The forearm drive of a therapy machine sits on the end of a 12.7 mm stainless bar, and this part joins the two. The drive's flat face is the datum: the bar meets it square and stops 1 mm short, and four M3 threads surround the bar's axis at ±18 mm upright and ±6.5 mm across. It passes on up to about 23 N m of twist about the bar and, when the elbow drive pushes the arm sideways, up to about 40 N m of bending across it. The joint is in plain view, is wiped with disinfectant, and technicians must be able to take the drive off; 200 a year.

The bar is stainless and needs a joint without play, so I weld a 304 plate to it and let screws make the joint that comes apart. The plate is laser-cut, 50 × 26 × 5 mm with 5 mm corners, and polished after welding.

Its hole is 12.8 mm, a close fit that centres the bar. It can't hold the bar square: 0.1 mm of play over a 4 mm grip lets it lean by 1.4°, or 2.5 mm in every 100 mm, so a jig must do that while it is welded. The bar fills 4 mm of the 5 mm thickness. The last millimetre is room for the weld, which then stays below the face that lies on the drive.

Four countersunk M3 screws keep the outside smooth for wiping. They stand 19.1 mm from the axis, so 23 N m loads each with 23 / (4 × 0.0191) = 300 N. Sideways bending pivots on the plate's long edge, 13 mm from the axis, and pulls the two far screws with about 920 N each, which M3 holds. The bar itself sees √(40² + 0.75 × 23²) / 201 mm³ = 222 MPa at the weld, slightly above the yield of 304, so that joint has to be tested. The weld in the recess is too small by itself: bending and twist put √(316² + 91²) = 329 N on each millimetre of its ring, which at 1 mm deep is about 330 MPa of shear, and 304 yields at about 120. So I add a 4 mm fillet weld all round the bar on the plate's outer side. With its 2.8 mm throat the two welds together see 329 / 3.8 = 87 MPa, and the gap round the bar is closed to dirt and disinfectant. The fillet reaches 10.4 mm from the axis, clear of the screw heads, which begin at 15.8 mm. As it cools it pulls the plate's ends toward the bar, so the jig also clamps the plate flat until the weld is cold. The thickness leaves full metal under the countersinks and keeps the plate stiff between bar and screws.

The model, in CadQuery:

```python
"""Rail flange."""

import cadquery as cq

CLEAR = {2: 2.4, 2.5: 2.9, 3: 3.4, 4: 4.5, 5: 5.5, 6: 6.6, 8: 9}
SINK = 2.24  # ISO 10642 head, in diameters
ROD_D = 12.7
FLANGE_L, FLANGE_W, FLANGE_T = 50, 26, 5
FLANGE_SCREWS = [(x, y) for x in (-18, 18) for y in (-6.5, 6.5)]


flange = (
    cq.Workplane("XY")
    .rect(FLANGE_L, FLANGE_W)
    .extrude(FLANGE_T)
    .edges("|Z")
    .fillet(5)
    .faces(">Z")
    .workplane(origin=(0, 0, FLANGE_T))
    .hole(ROD_D + 0.1)  # the bar is welded in the last millimetre at z = 0, and with a 4 mm fillet all round at z = FLANGE_T
    .pushPoints(FLANGE_SCREWS)
    .cskHole(CLEAR[3], SINK * 3, 90)
)

result = flange
```
